- Job: take the full current of a battery string, 40 A at most for about 90 s, from the end face of the last cell into the circuit board.
- The cell is 26.2 mm across and lies with its axis 14.9 mm above the board.
- At the minus end the tab meets the can itself. At the plus end it meets a button 13 mm across that stands 0.5 mm proud; the can around the button is minus, under a card ring 0.25 mm thick.
- Board holes for the joint: two of 3.4 mm, 5.2 mm out from the cell's end face and 13 mm apart, centred under the axis.
- M3 screws come up from below; nuts 5.5 mm across flats sit on top.
- Above the axis, a plastic stop stands 1.15 mm from the cell's end face.
- The joint must come apart without heating the cell.
- Both ends of the string need one: 60,000 a year.

An angle of nickel-plated copper strip does this: one leg is welded to the cell, the other lies on the board's copper under the nuts. Strip 0.35 mm thick welds to the can at the minus end and to the button at the plus end, and leaves 0.8 mm to the plastic stop. At the plus end every weld spot must lie on the button: one beside it would short the cell.

At 24 mm wide it carries 4.8 A/mm². Across the two 3.4 mm holes only 17.2 mm of width is left, or 6.6 A/mm², but there the foot already lies on the board and shares the current with it.

The upright's top is rounded to 12 mm about the cell's axis, so it stays inside the cell's face. The foot is 9.5 mm long with 1 mm corners. The bend has a 0.8 mm inside radius, which leaves the nuts' corners about 0.9 mm clear of it.

The part is blanked with its holes, then bent once.

The part in OpenSCAD (millimetres):

```openscad
// Cell tab. From the middle of a cell's end; its foot points along +x and is bolted to the board.

$fn = 96;

CLEAR_D = 3.4;
CELL_D = 26.2;
CELL_LIFT = 1.8;
CELL_H = CELL_LIFT + CELL_D / 2;
LINK_T = 0.35;
LINK_W = 24;
LINK_R = 0.8;
TAB_FOOT = 9.5;
TAB_BOLT = 5.2;
TAB_PITCH = 13;
TAB_R = 1;

eps = 0.01;

function arc(c, r, from, to, steps = 24) = [
    for (i = [0 : steps])
        let (a = from + (to - from) * i / steps)
            c + r * [cos(a), sin(a)]
];

// Seen along x
module outline() {
    hull() {
        circle(d = LINK_W, $fn = 192);
        translate([-LINK_W / 2, -CELL_H])
            square([LINK_W, CELL_H]);
    }
}

// Bent strip, seen along y
module strip() {
    bend = [LINK_R + LINK_T, -CELL_H + LINK_R + LINK_T];
    polygon(concat(
        [[0, LINK_W / 2 + eps]],
        arc(bend, LINK_R + LINK_T, 180, 270),
        [[TAB_FOOT + eps, -CELL_H], [TAB_FOOT + eps, -CELL_H + LINK_T]],
        arc(bend, LINK_R, 270, 180),
        [[LINK_T, LINK_W / 2 + eps]]
    ));
}

// Rounded foot with its bolt holes, seen along z
module foot() {
    difference() {
        hull() {
            translate([-eps, -LINK_W / 2])
                square([TAB_FOOT - TAB_R + eps, LINK_W]);
            for (y = [-1, 1])
                translate([TAB_FOOT - TAB_R, y * (LINK_W / 2 - TAB_R)])
                    circle(r = TAB_R);
        }
        for (y = [-1, 1])
            translate([TAB_BOLT, y * TAB_PITCH / 2])
                circle(d = CLEAR_D);
    }
}

module tab() {
    intersection() {
        rotate([90, 0, 0])
            linear_extrude(LINK_W + 2 * eps, center = true)
                strip();
        translate([-eps, 0, 0])
            rotate([90, 0, 90])
                linear_extrude(TAB_FOOT + 2 * eps)
                    outline();
        translate([0, 0, -CELL_H - eps])
            linear_extrude(CELL_H + LINK_W / 2 + 2 * eps)
                foot();
    }
}

tab();
```
